A pole-mounted 27 kV fuse cutout hangs from the middle of its insulator. This part joins the insulator's core to the crossarm bracket. Datum: middle of the core rod, on its axis; the fuse is in front.

- Core: glass-epoxy rod, 22 mm, running through. The joint must not need a hole in it.
- Bracket: one M12 or half-inch bolt, about 102 mm behind the rod's axis and 11 mm below the datum. The bolted face makes the rod's top lean forward by 20°.
- Silicone will be moulded round the joint, 42 mm across, and needs at least 4.5 mm of thickness. Sheds reach 55 mm from the axis; the bolted end stays behind them.
- Loads: 200 N forward, 98 mm above the datum, together with 60 N of weight up to 100 mm in front.
- Outdoors for decades; earthed.
- 20,000 a year.

The rod may not be drilled, so I grip it with a crimped sleeve, and that calls for ductile metal. Cast steel, tempered and galvanised, does this. Investment casting gives sleeve, stem and tang in one piece, with no weld beside the crimp.

Once crimped, the sleeve is 48 mm long and 32 mm across with a 5 mm wall, which leaves 5 mm for the silicone. Cast to those sizes, its 22 mm bore would not go over the rod, so the casting has a 22.6 mm bore and is 32.4 mm across the sleeve. The program draws it so, before crimping. Its ends are rounded by 3 mm, so no sharp edge cuts into the rubber.

A round 18 mm stem leads back, because silicone seals best round a circle. At 70 mm from the axis it becomes a flat tang, 32 x 10 mm, bent down by 20° to give the lean. The 14 mm hole takes either bolt.

The section through that hole is the weakest: (200 N x 109 mm + 60 N x 202 mm) / 300 mm³ = 113 MPa, a quarter of the 450 MPa yield.

CAD program (build123d, mm):

```python
"""Centre fitting."""

from build123d import *

ROD_D = 22
SLEEVE_D = 32
SLEEVE_L = 48
STEM_D = 18
STEM_L = 75
TANG_ROOT, TANG_ANGLE, TANG_L, TANG_W, TANG_T = (-70, 0, 1), 20, 50, 32, 10
TANG_HOLE = 14  # for the M12 bolt of a NEMA type B crossarm bracket
TANG = Pos(TANG_ROOT) * Rot(0, -TANG_ANGLE, 0)


def outline(corners):
    """A polygon with rounded corners."""
    face = Face(Wire.make_polygon([corner[:2] for corner in corners]))
    for x, y, radius in (corner for corner in corners if len(corner) == 3):
        face = face.fillet_2d(radius, [face.vertices().sort_by_distance((x, y, 0))[0]])
    return face


play = 0.6  # on the bore's diameter, as cast, to go over the rod: crimping closes it
swell = 0.4  # on the sleeve's outside diameter, as cast: crimping brings it down to SLEEVE_D

with BuildPart() as fitting:
    Cylinder((SLEEVE_D + swell) / 2, SLEEVE_L)
    fillet(fitting.edges().filter_by(GeomType.CIRCLE), 3)
    with BuildSketch(Plane.YZ):
        Circle(STEM_D / 2)
    extrude(amount=-STEM_L)
    fillet(fitting.edges(Select.NEW), 2)
    fillet(fitting.edges().sort_by(Axis.X)[0], 2)
    with BuildSketch(Plane(TANG)):
        add(outline([(0, -TANG_W / 2, 4), (0, TANG_W / 2, 4), (-TANG_L, TANG_W / 2, 12), (-TANG_L, -TANG_W / 2, 12)]))
        with Locations((TANG_W / 2 - TANG_L, 0)):
            Circle(TANG_HOLE / 2, mode=Mode.SUBTRACT)
    extrude(amount=TANG_T / 2, both=True)
    Hole((ROD_D + play) / 2)

result = fitting.part
```
